Three of these share the load in each joint drive of a legged robot, and 36 are needed a year. Each meshes with a 12-tooth sun, module 0.5, 20°, shifted outward by 0.3, and inside a 96-tooth ring. Its centre lies 13.5 mm from the sun's. It turns on a drawn-cup needle bearing 5 x 9 x 9, which takes its final size from its seat (N6) and runs on a 5 m6 pin. Hardened washers 15 mm across stand 12.2 mm apart on either side. The sun pushes with 420 N at peak, the ring with as much, in both directions. It runs in grease.

The ratio and the 13.5 mm centre distance leave 42 teeth. That distance is the unshifted one, so the planet gives back what the sun gains, a shift of −0.3, and its tips measure 21.7 mm.

On so small a sun, 420 N means an estimated 1,300 MPa on the flanks, which only a hardened surface stands. So the blank is turned from 16MnCr5, hobbed and case-hardened. At 12 mm wide it keeps 0.1 mm to each washer.

Hardening moves the bore, and the thin needle cup copies whatever it is pressed into. The bore is therefore ground afterwards to 8.99 ± 0.003 mm, the upper part of N6, to keep play on the pin. At the lower limit of N6, 8.984 mm, the needles could sit 0.002 mm tight on the thickest m6 pin. Some 5 mm of steel remain between bore and tooth roots.

CAD program (CadQuery, mm):

```python
"""Planet."""

import math
import cadquery as cq

EDGE = 0.3
MODULE = 0.5
PLANET_N = 42
BACKLASH = 0.05
SHIFT = 0.3
PLANET_B = 12
NEEDLE_SEAT = 8.99  # in the planet, within N6: the drawn cup takes its size from it


def polar(r, angle):
    return r * math.cos(math.radians(angle)), r * math.sin(math.radians(angle))


def tooth_points(teeth, shift, root, tip, thin):
    """One involute tooth of 20 degrees about +x, as (radius, angle): foot, middle and tip of one flank."""
    pitch, pressure = MODULE * teeth / 2, math.radians(20)
    base, thick = pitch * math.cos(pressure), MODULE * (math.pi / 2 + 2 * shift * math.tan(pressure)) - thin
    involute = lambda a: math.tan(a) - a
    half = lambda r: math.degrees(thick / (2 * pitch) + involute(pressure) - involute(math.acos(min(base / r, 1))))
    foot, top = max(pitch + (shift - root) * MODULE, base), pitch + (shift + tip) * MODULE
    return [(r, half(r)) for r in (foot, (2 * foot + top) / 3, top)]


def gear_sketch(teeth, shift, root=1.25, tip=1.0, thin=BACKLASH):
    flank, bottom = tooth_points(teeth, shift, root, tip, thin), MODULE * (teeth / 2 + shift - root) + 0.002
    step, foot_angle = 360 / teeth, flank[0][1]
    sketch = cq.Workplane("XY").moveTo(*polar(bottom, -foot_angle))
    for k in range(teeth):
        turn = k * step
        rise, fall = ([polar(r, turn + side * a) for r, a in flank] for side in (-1, 1))
        sketch = (
            sketch.lineTo(*rise[0])
            .threePointArc(rise[1], rise[2])
            .lineTo(*fall[2])
            .threePointArc(fall[1], fall[0])
            .lineTo(*polar(bottom, turn + foot_angle))
            .threePointArc(polar(bottom, turn + step / 2), polar(bottom, turn + step - foot_angle))
        )
    return sketch.close()


bore = (
    cq.Workplane("XZ")
    .polyline([
        (0, 0),
        (NEEDLE_SEAT / 2 + EDGE, 0),
        (NEEDLE_SEAT / 2, EDGE),
        (NEEDLE_SEAT / 2, PLANET_B - EDGE),
        (NEEDLE_SEAT / 2 + EDGE, PLANET_B),
        (0, PLANET_B),
    ])
    .close()
    .revolve(360, (0, 0, 0), (0, 1, 0))
)

planet = gear_sketch(PLANET_N, -SHIFT).extrude(PLANET_B).cut(bore)

result = planet
```
